- Fixed half of a hinge for a heavy equipment tray that swings out 90° from a chassis. Datum: the vertical hinge axis.
- The steel wall that carries it stands 33 mm from the axis.
- A 19.95 mm hinge pin passes through it. The tray's own lug, with a 20.1 mm hole, rests on top through a washer 38 mm across.
- The tray's end wall sweeps round at 27 mm from the axis.
- Each tray has two hinges, 218 mm apart. At its latch, 1,175 mm away, play in the hinges may let it sag by 2 mm at most.
- Loads on one lug: 1.7 kN down and 3.7 kN sideways (estimates).
- Needed: 8,000 a year.

Play matters more here than strength. With a 20.1 mm hole, each hinge lets the tray shift 0.15 mm from centre. One hinge out and the other in makes 0.3 mm over 218 mm, or 1.6 mm at the latch. With a drilled hole of 20.25 mm in this lug it would be 2.4 mm, over the limit, so the hole is reamed, after welding, with both lugs in line.

The lug is laser cut from 20 mm S355 plate, 40 mm wide, which supports the whole washer. At the wall, the weight gives 1,700 × 33 / 2,667 = 21 MPa and the sideways pull 3,700 × 33 / 5,333 = 23 MPa, both small.

Corner radii of 19 mm make the free end nearly round. It reaches 20.4 mm from the axis, inside the tray wall's 27 mm sweep.

The part in FreeCAD (millimetres):

```python
"""Wall lug."""

import FreeCAD as App
import Part
from FreeCAD import Vector

REAR_WALL_X = 645
HINGE_X = 612
HINGE_T = 20
HINGE_HOLE = 20.1

length = REAR_WALL_X - HINGE_X

lug = Part.makeBox(length + 20, 40, HINGE_T, Vector(-20, -20, -HINGE_T / 2))
rear_edges = [
    e
    for e in lug.Edges
    if e.BoundBox.XMax < -19.9 and e.BoundBox.ZLength > HINGE_T / 2
]
lug = lug.makeFillet(19, rear_edges)

hole = Part.makeCylinder(HINGE_HOLE / 2, HINGE_T + 2, Vector(0, 0, -HINGE_T / 2 - 1))

result = lug.cut(hole)
Part.show(result)
```
